A chrome show robot needs a sleeve to hide the works of each upper arm, 40 a year, in reach of visitors' hands. It slides up over the arm onto a fixed flange, 61.5 mm in diameter and 10 mm high, until it meets a stop level with the flange's top; three M3 threads sit in that flange 4 mm below the top, at −20°, 105° and 200°. Inside, parts up to 59.6 mm across twist by 45° each way; the elbow axis lies 224 mm below the top, where a forearm of 32 mm radius at its start, 24 mm from the axis, and of 35 mm radius at 51 mm, folds up to 90° and must not pinch a finger's width of fabric, and the sleeve may be at most 90 mm across.

A straight, round sleeve can come from stock tube, and aluminium takes a chrome finish well. I choose 64 mm outside with a 1.5 mm wall: the 61 mm bore leaves 0.7 mm all round the twisting parts, and the arm stays far inside its 90 mm limit.

The tube is sawn to 155 mm, so it ends 69 mm above the elbow. With the forearm folded square, its skin comes to 33 mm above the axis under the sleeve's edge, and 36 mm stay free: 25 mm for a visitor's finger pressed into the crook of the elbow (ISO 13854), and 11 mm for the fabric. A tube of 180 mm would leave only the 11 mm, and its edge could crush the finger. The fabric must cover what the shorter tube leaves bare, so I ask its designer to let it reach 25 mm higher with no more than its six folds, whose twelve layers of 0.8 mm cloth pack into 9.6 mm.

The top 10 mm are bored to 61.6 mm for a close fit on the flange, with a small lead-in, and still leave 1.2 mm of wall. Three 3.4 mm holes take the screws. A groove 1 mm wide and 0.4 mm deep runs round the tube 22 mm below the top, as a decorative line. The lower edge is chamfered inside and out.

The model, in FreeCAD:

```python
"""Upper arm cover, upright along z. z = 0 is the shoulder's axis, 38 mm above the cover's top; the elbow's axis is at z = -262."""

import math
import FreeCAD as App
import Part
from FreeCAD import Vector

UPPER_ARM = 262
Z = Vector(0, 0, 1)
CLEARANCE = {2: 2.4, 2.5: 2.9, 3: 3.4, 4: 4.5, 5: 5.5, 6: 6.6, 8: 9, 10: 11}
LEAD_IN = 0.4


def polar(radius, angle):
    return radius * math.cos(math.radians(angle)), radius * math.sin(math.radians(angle))


def turned(*profile):
    """Revolves a closed profile of (diameter, z) or (diameter, z, chamfer) about z."""
    spots, points = [Vector(p[0] / 2, 0, p[1]) for p in profile], []
    for k, (p, spot) in enumerate(zip(profile, spots)):
        if len(p) > 2:
            for near in (spots[k - 1], spots[(k + 1) % len(spots)]):
                points.append(spot + (near - spot).normalize() * p[2])
        else:
            points.append(spot)
    face = Part.Face(Part.makePolygon(points + points[:1]))
    return face.revolve(Vector(0, 0, 0), Z, 360)


COVER_D, COVER_WALL = 64, 1.5
COVER_END = 69  # above the elbow's axis; with the elbow folded square, this leaves 25 for a finger and 11 for the fabric
COVER_SCREWS, COVER_SCREW_Z = (-20, 105, 200), -42
COVER_SEAM, COVER_SEAM_D = (-61, -60), 63.2  # a fine decorative groove: its lower and upper edge, and the diameter of its floor
COVER_SEAT, COVER_SEAT_L = 61.6, 10
SPINDLE_TOP = -38
COVER_TOP = SPINDLE_TOP  # the cover meets its stop level with the flange's top

low, high = COVER_SEAM
cover = turned(
    (COVER_D - 2 * COVER_WALL, COVER_TOP - COVER_SEAT_L),
    (COVER_SEAT, COVER_TOP - COVER_SEAT_L),
    (COVER_SEAT, COVER_TOP, LEAD_IN),
    (COVER_D, COVER_TOP),
    (COVER_D, high),
    (COVER_SEAM_D, high),
    (COVER_SEAM_D, low),
    (COVER_D, low),
    (COVER_D, COVER_END - UPPER_ARM, LEAD_IN),
    (COVER_D - 2 * COVER_WALL, COVER_END - UPPER_ARM, LEAD_IN),
)
for angle in COVER_SCREWS:
    start = Vector(*polar(COVER_D / 2 - 2 * COVER_WALL, angle), COVER_SCREW_Z)
    way = Vector(*polar(1, angle), 0)
    cover = cover.cut(Part.makeCylinder(CLEARANCE[3] / 2, 2 * COVER_WALL + 1, start, way))

result = cover
Part.show(result)
```
